Front half of a toy robot's head shell; 100,000 a year. From the ears' axis, x across, y forward, z up, it meets:

- Rear half at y = 0: outline 46 mm wide, z = -24 to 28.7, rim rebated to 1.26 mm behind the seam. Screws of 2.3 mm come from behind at (x, z) = (±18.4, 20.3); 2 mm peg sockets are at (±19.7, -16). Its chin has windows 12.35 to 17.45 mm off centre, 7.75 to 10.85 mm behind the seam.
- Neck: an 11 mm upright round through the chin.
- Visor, fitted from inside: 32.3 mm wide, z = -20.45 to 23.65, corner radius 5.65 mm, with width and height taken at y = 4; from there its edges close in toward the front by 0.7 degrees a side.
- Flat face mask, front at y = 15.8, half width 19.2 mm, with 1.4 mm side slots at z = ±8.5, from x = ±17.7 outward.
- Ear pods on both sides, with hooks 7 mm wide at z = 0 that reach in at y = 17.7. Lamps inside the head, at y = 1.2 and z = 0, shine out to them.

No fastener may show in front. It must survive a 0.9 m drop.

I mould this half in ABS with a 1.8 mm wall, drawn forward, so that the core also shapes the visor's window. The window leaves 0.1 mm all round.

A tongue inside the rim enters the rear half's rebate. Two posts take the screws from behind, and two 1.95 mm pegs set the position. All of these fastenings stay hidden from the front.

The neck fills the middle of the chin, so two snap hooks hold the seam shut there. Each is 1.2 mm thick at its tip. Its barb reaches about 0.75 mm into the rear half's window, and bends the arm by roughly 1.5 × 1.2 × 0.75 / 8.4² = 2% as it closes. The catches slope at 60 degrees, so a firm pull opens them. They need the tool's only two slides.

Ribs 1.2 mm thick at z = ±8.5 guide the mask's slots, and wider steps stop it at y = 15.8. Side slots trap the ears' hooks when the halves close.

The model, in FreeCAD:

```python
"""Helmet front."""

import math
import FreeCAD as App
import Part
from FreeCAD import Vector

WALL = 1.8
SEAM = 0.15  # each shell's rim stands this far off the parting, which gives the seam its line; the bosses bear
LIP, LIP_LAND, LIP_PLAY = 1.2, 0.88, 0.06  # the step that closes a seam: the tongue's reach past the parting, the wall outside it, and the room between
PAST = 2  # notches run this far past the parting, through the tongue
LEAN = 0.03  # draft of the skins, mm a mm
DRAFT = 0.7  # of bosses, ribs and bores, degrees
FAR = 40  # beyond any shell
PLAY = 0.25
LEAD_IN = 0.3
PILOT_D, PILOT_L = 1.8, 19  # for 2.3 mm tapping screws; the deepest core pin
POST_D, POST_TIP = 4.2, 1.3  # a post reaches POST_TIP past the parting
PEG_D, PEG_L, PEG_BOSS_D = 2.0, 2.5, 4.0
RIB = 1.2
BROW = ((-24, 0), (-23.6, 10), (-22.4, 20), (-10, 25), (6, 25), (19.5, 19.5), (27.5, 10), (28.7, 0))
BROW_SIDE = ((-20.5, 0), (-20.1, 9), (-19, 17), (-9, 22.5), (5, 22.5), (16.5, 17), (23.3, 9), (24.3, 0))
HELMET_X, HELMET_EDGE_X = 23, 18.2
HELMET = ((-HELMET_X, BROW_SIDE), (-HELMET_EDGE_X, BROW), (HELMET_EDGE_X, BROW), (HELMET_X, BROW_SIDE))
BLEND, EDGE, TAPER = 1.6, 20, 0.35  # blends at the rows and in the section; the ends' lean
CHIN_Z = BROW[0][0]
VISOR_X = 16
VISOR_Z = (-20.3, 23.5)
VISOR_R = 5.5
VISOR_CHIN = 17
EAR_R = 18.2
EAR_HOOK_W = 7
HELMET_SCREWS = ((-18.4, 20.3), (18.4, 20.3))
HELMET_PEGS = ((-19.7, -16), (19.7, -16))
MASK_Y = 14.4
MASK_T = 1.4
MASK_RIBS, MASK_RIB_X = (-8.5, 8.5), 17.9
NECK_D = 11
NECK_FLANGE_D = 15
CHIN_HOOK_X, CHIN_HOOK_Z, CHIN_HOOK_T = (12.6, 17.2), -21.55, 1.2  # the snap hooks that hold the helmet's chin shut
CHIN_BARB_Y, CHIN_BARB, CHIN_CATCH = (-7.6, -10.4), 1.15, 60  # where a barb begins and ends, its height, and the slope of its catch


def mix(a, b, t):
    return a + (b - a) * t


def rounded(points, backs, closed):
    """Straights and parabolic blends along a polygon; backs: the share of each side that the blends at its start and its end take."""
    count, spans = len(points), []
    for i in range(count if closed else count - 1):
        a, b = points[i], points[(i + 1) % count]
        if closed or i:
            spans.append((mix(a, points[i - 1], backs[i - 1][1]), a, mix(a, b, backs[i][0])))
        if sum(backs[i]) < 0.999:
            spans.append((mix(a, b, backs[i][0]), mix(b, a, backs[i][1])))
    return spans


def shares(length, first, second):
    """What two blends take of a side; if little would be left between them, they meet."""
    a, b = min(first / length, 0.5), min(second / length, 0.5)
    return (a / (a + b), b / (a + b)) if a and b and a + b > 0.85 else (a, b)


def mitres(outline):
    """For each corner of a polygon, the step that moves both its sides in by 1."""
    points = [Vector(p[0], p[1], 0) for p in outline]
    sides = list(zip(points, points[1:] + points[:1]))
    up = Vector(0, 0, math.copysign(1, sum(p.cross(q).z for p, q in sides)))
    normals = [up.cross(b - a).normalize() for a, b in sides]
    return [(m + n) * (1 / (1 + m.dot(n))) for m, n in zip(normals[-1:] + normals, normals)]


def cage():
    """The form's contours as (x, z, y), from the parting outward: each runs up one side of the rows and down the other."""
    rows = [[Vector(at, a, out) for a, out in section] for at, section in HELMET]
    levels, flanks = len(rows[0]) // 2, [(row[1] - row[0], row[-2] - row[-1]) for row in rows]
    for end, inner in ((0, 1), (-1, -2)):  # the ends lean in too
        rows[end] = [mix(p, q, 2 * LEAN * p.z * TAPER / abs(q.x - p.x)) for p, q in zip(rows[end], rows[inner])]
    contours = [[row[k] for row in rows] + [row[-1 - k] for row in rows[::-1]] for k in range(levels)]
    flanks = [low for low, _ in flanks] + [high for _, high in flanks[::-1]]
    for i, (p, way, flank) in enumerate(zip(contours[0], mitres(contours[0]), flanks)):
        if i % len(rows) not in (0, len(rows) - 1):
            contours[1][i] = p + way * abs(flank.y) + Vector(0, 0, flank.z)
    return contours


def spine(contour):
    half = [mix(p, q, 0.5) for p, q in zip(contour[:len(contour) // 2], contour[::-1])]
    half[0], half[-1] = mix(half[0], half[1], 0.25), mix(half[-1], half[-2], 0.25)
    return half + half[::-1]


def sunk(contours, depth):
    """The contours moved in, so that every facet between them sinks by depth."""
    net, count, moved = contours + [spine(contours[-1])], len(contours[0]), []
    for k in range(1, len(contours)):
        moved.append([])
        for i, p in enumerate(net[k]):
            around = (net[k][(i + 1) % count] - p, net[k + 1][i] - p, net[k][i - 1] - p, net[k - 1][i] - p)
            normals = [around[j].cross(around[(j + 1) % 4]).normalize() for j in range(4)]
            step = sum(normals, Vector()).normalize()
            for _ in range(12):
                step = step + sum((n * (1 - n.dot(step)) for n in normals), Vector()) * 0.4
            moved[-1].append(p - step * depth)
    return [[Vector(p.x, p.y, 0) - way * (LEAN * p.z) for p, way in zip(moved[0], mitres(moved[0]))]] + moved


def rim_blends():
    """What the blends take of each side of the form's contours."""
    rim, rows = cage()[0], len(HELMET)
    up = [shares(((rim[i + 1] - rim[i]).Length + (rim[-2 - i] - rim[-1 - i]).Length) / 2, BLEND, BLEND) for i in range(rows - 1)]
    tips = [(min(BLEND / (rim[i] - rim[-1 - i]).Length, 0.4),) * 2 for i in (rows - 1, 0)]
    return [*up, tips[0], *(ends[::-1] for ends in up[::-1]), tips[1]]


def point(at, along):
    """The point at (x, z), so far along y."""
    return Vector(at[0], along, at[1])


def bezier_face(poles):
    surface = Part.BezierSurface()
    surface.increase(len(poles) - 1, len(poles[0]) - 1)
    for u, row in enumerate(poles, 1):
        for v, pole in enumerate(row, 1):
            surface.setPole(u, v, pole)
    return surface.toShape()


def bezier_outline(spans):
    """The flat face inside a closed chain of Bezier curves."""
    edges = []
    for span in spans:
        curve = Part.BezierCurve()
        curve.setPoles(list(span))
        edges.append(curve.toShape())
    return Part.Face(Part.Wire(edges))


def skin(depth=0.0):
    """Lofts half a body through its rows, flat on the parting, with every crease blended; depth sinks the surface."""
    contours, rows, around = cage(), len(HELMET), rim_blends()
    net, outward = contours + [spine(contours[-1])], []
    for flank in (range(rows), range(rows, 2 * rows)):
        lengths = [sum((b[i] - a[i]).Length for i in flank) / rows for a, b in zip(net, net[1:])]
        takes = [min(EDGE / length, 0.42) for length in lengths]
        outward.append([(take if k else 0, take if k < len(contours) - 1 else 0) for k, take in enumerate(takes)])
    if depth:
        contours = sunk(contours, depth)
        net = contours + [spine(contours[-1])]
    ribs = [rounded([point(c[i], c[i].z) for c in net], outward[i >= rows], False)[:-1] for i in range(2 * rows)]
    for rib in ribs:  # a skin stops at the seam; a room runs on past it
        foot, top = rib[0]
        rib[0] = (mix(foot, top, (-PILOT_L / 2 if depth > 0 else SEAM) / abs(top.y)), top)
    faces = []
    for band in zip(*ribs):
        curves = [rounded(list(points), around, True) for points in zip(*band)]
        faces += [bezier_face(patch) for patch in zip(*curves)]
    top = curves[-1]
    faces += [bezier_face([a, b[::-1]]) for a, b in zip(top[:len(top) // 2 - 1], top[-2::-1])]
    faces.append(bezier_outline(rounded([rib[0][0] for rib in ribs], around, True)))
    shell = Part.Compound(faces)
    shell.sewShape()
    return Part.Solid(shell.Shells[0])


OUTSIDE, MIDWALL, ROOM = skin(), skin(WALL / 2), skin(WALL)


def flipped(outline):
    return tuple((-a, b) for a, b in outline[::-1])


def pair(outline):
    return [outline, flipped(outline)]


def box(a0, a1, b0, b1):
    return (a0, b0), (a1, b0), (a1, b1), (a0, b1)


def inset(outline, by):
    """A polygon with each side moved in by so much."""
    moved = [Vector(p[0], p[1], 0) + way * by for p, way in zip(outline, mitres(outline))]
    return [(p.x, p.y) for p in moved]


def polygon(points):
    return Part.makePolygon(points + points[:1])


def polar(radius, angle, centre=(0, 0)):
    return centre[0] + radius * math.cos(math.radians(angle)), centre[1] + radius * math.sin(math.radians(angle))


def rounded_box(outline, radius, along):
    """The wire of a box with rounded corners."""
    arcs = [[point(polar(radius, start + turn, centre), along) for turn in (0, 45, 90)]
            for centre, start in zip(inset(outline, radius), (180, 270, 0, 90))]
    edges = []
    for arc, following in zip(arcs, arcs[1:] + arcs[:1]):
        edges += [Part.Arc(*arc).toShape(), Part.makeLine(arc[2], following[0])]
    return Part.Wire(edges)


def prism(outline, start, end, draft=DRAFT, radius=0.0):
    """A polygon, or a box with its corners rounded, lofted along y; it narrows toward the end by the draft, in degrees."""
    narrow, wires = abs(end - start) * math.tan(math.radians(draft)), []
    for along, corners in ((start, outline), (end, inset(outline, narrow))):
        wires.append(rounded_box(corners, radius, along) if radius else polygon([point(p, along) for p in corners]))
    return Part.makeLoft(wires, True, True)


def turned(at, profile):
    """A profile of (radius, along) revolved about the line along y through a point."""
    face = Part.Face(polygon([point(polar(r, 37, at), along) for r, along in profile]))
    return face.revolve(point(at, 0), Vector(0, 1, 0), 360)


def pin(at, d, start, end, draft=DRAFT, tip=0.0):
    """A round boss or core pin, d across at its end and wider toward its start; tip: a chamfer at the end."""
    root, way = d / 2 + abs(end - start) * math.tan(math.radians(draft)), math.copysign(1, end - start)
    nose = [(d / 2, end - way * tip), (d / 2 - tip, end)] if tip else [(d / 2, end)]
    return turned(at, [(0, start), (root, start), *nose, (0, end)])


def clipped(shape):
    """What of a boss or rib lies under the skin."""
    return shape.common(MIDWALL).Solids


def rib(outline, tip):
    """A rib that stands on the shell's inside; outline: its tip."""
    return clipped(prism(inset(outline, -(FAR - abs(tip)) * math.tan(math.radians(DRAFT))), FAR, tip))


def seam_plate(depth, start, end):
    """The shell's outline on the parting, moved in by depth, and extruded along the pull."""
    contours = cage()
    corners = [point(mix(a, b, depth / WALL), start) for a, b in zip(contours[0], sunk(contours, WALL)[0])]
    return bezier_outline(rounded(corners, rim_blends(), True)).extrude(Vector(0, end - start, 0))


def lip(gaps):
    """The tongue on the front half; the room is cut afterwards."""
    plate = seam_plate(LIP_LAND + LIP_PLAY, 2 * SEAM, -LIP)
    return plate.cut([pin(at, d + 2 * PLAY, -PAST, PAST, 0) for at, d in gaps])


def under(at):
    """How far from the parting the shell's inside lies at a place."""
    return max(v.Y for v in Part.makeLine(point(at, 0), point(at, FAR)).common(ROOM).Vertexes)


def pilot(at, mouth, floor):
    """A core hole for a tapping screw, with its lead-in."""
    depth, wide = min(floor - mouth, PILOT_L), PILOT_D / 2 + 0.04
    floor, narrow = mouth + depth, wide - depth * math.tan(math.radians(DRAFT - 0.1))
    return turned(at, [(0, mouth - 1), (wide + LEAD_IN, mouth - 1), (wide + LEAD_IN, mouth), (wide, mouth + LEAD_IN), (narrow, floor), (0, floor)])


def web(at, way, width, start):
    """A rib that ties a boss to the wall in that direction, in degrees."""
    corners = [polar(width / 2, way + turn, polar(length, way, at)) for length, turn in ((0, 90), (0, -90), (8, -90), (8, 90))]
    return prism(inset(corners, -FAR * math.tan(math.radians(DRAFT))), FAR, start)


def boss_on(at, boss, tie):
    return clipped(boss.fuse(web(at, tie, 2.2, 0.6)))


def screw_post(at, tie):
    """A post that takes a tapping screw."""
    return boss_on(at, pin(at, POST_D, FAR, -POST_TIP, tip=LEAD_IN), tie)


def dowel(at, tie):
    """A locating peg on a boss; the bosses bear on each other at the parting."""
    return [*boss_on(at, pin(at, PEG_BOSS_D - 0.4, FAR, 0), tie), pin(at, PEG_D - 0.05, 1, -PEG_L, tip=LEAD_IN)]


# gaps in the lip: (place, diameter)
HELMET_GAPS = (((0, CHIN_Z), NECK_FLANGE_D + 1), *(((side * x, z), d) for side in (1, -1) for x, z, d in (
    (sum(CHIN_HOOK_X) / 2, CHIN_Z + RIB, 8), (HELMET_X - RIB, HELMET_SCREWS[1][1], 9), (HELMET_X - RIB, HELMET_PEGS[1][1], 5))))


def helmet_notches():
    """The neck's bearing, and the slots that take the ears' hooks and pass light to them."""
    slots = [prism(outline, -PAST, EAR_R - 0.3)
             for outline in pair(box(HELMET_X - WALL - 0.9, HELMET_X + 1, -EAR_HOOK_W / 2 - 0.35, EAR_HOOK_W / 2 + 0.35))]
    return [Part.makeCylinder((NECK_D + PLAY) / 2, WALL + 2, Vector(0, 0, CHIN_Z - 1)), *slots]


def visor_window(grown):
    return prism(inset(box(-VISOR_X, VISOR_X, *VISOR_Z), -grown), 4, 30, DRAFT, VISOR_R + grown)


def chin_hooks():
    """Arms that reach from the front half's chin into the rear half; the sloped catches let go under a firm pull."""
    (catch, tip), top, low = CHIN_BARB_Y, CHIN_HOOK_Z + CHIN_HOOK_T, CHIN_HOOK_Z - CHIN_BARB
    crest = catch - CHIN_BARB / math.tan(math.radians(CHIN_CATCH))
    arm = ((VISOR_CHIN + 2.5, top + 0.27), (tip, top), (tip, CHIN_HOOK_Z), (crest - 0.4, low), (crest, low), (catch, CHIN_HOOK_Z),
           (SEAM, CHIN_HOOK_Z), (SEAM, CHIN_Z + 1.3), (VISOR_CHIN - 3, CHIN_Z + WALL), (VISOR_CHIN + 2.5, top - 0.2))
    bar = Part.Face(polygon([Vector(-FAR, y, z) for y, z in arm])).extrude(Vector(2 * FAR, 0, 0))
    return [solid for outline in pair(box(*CHIN_HOOK_X, CHIN_Z - 1, top + 2))
            for solid in bar.common(prism(outline, VISOR_CHIN + 3, tip - 1, 0.55)).Solids]


edge = HELMET_X - 0.6
guides = [solid for z in MASK_RIBS for outline in pair(box(MASK_RIB_X, edge, z - RIB / 2, z + RIB / 2)) for solid in rib(outline, MASK_Y - 0.5)]
steps = [solid for z in MASK_RIBS for outline in pair(box(MASK_RIB_X + 0.2, edge, z - 2, z + 2)) for solid in rib(outline, MASK_Y + MASK_T)]
posts = [solid for at, tie in zip(HELMET_SCREWS, (180, 0)) for solid in screw_post(at, tie)]
dowels = [solid for at, tie in zip(HELMET_PEGS, (180, 0)) for solid in dowel(at, tie)]
pilots = [pilot(at, -POST_TIP, under(at) - 0.2) for at in HELMET_SCREWS]

half = OUTSIDE.fuse(lip(HELMET_GAPS))
half = half.cut([ROOM, visor_window(0.25), *helmet_notches()])
half = half.fuse(posts + dowels + guides + steps + chin_hooks())
half = half.cut(pilots)

result = half.removeSplitter()
Part.show(result)
```
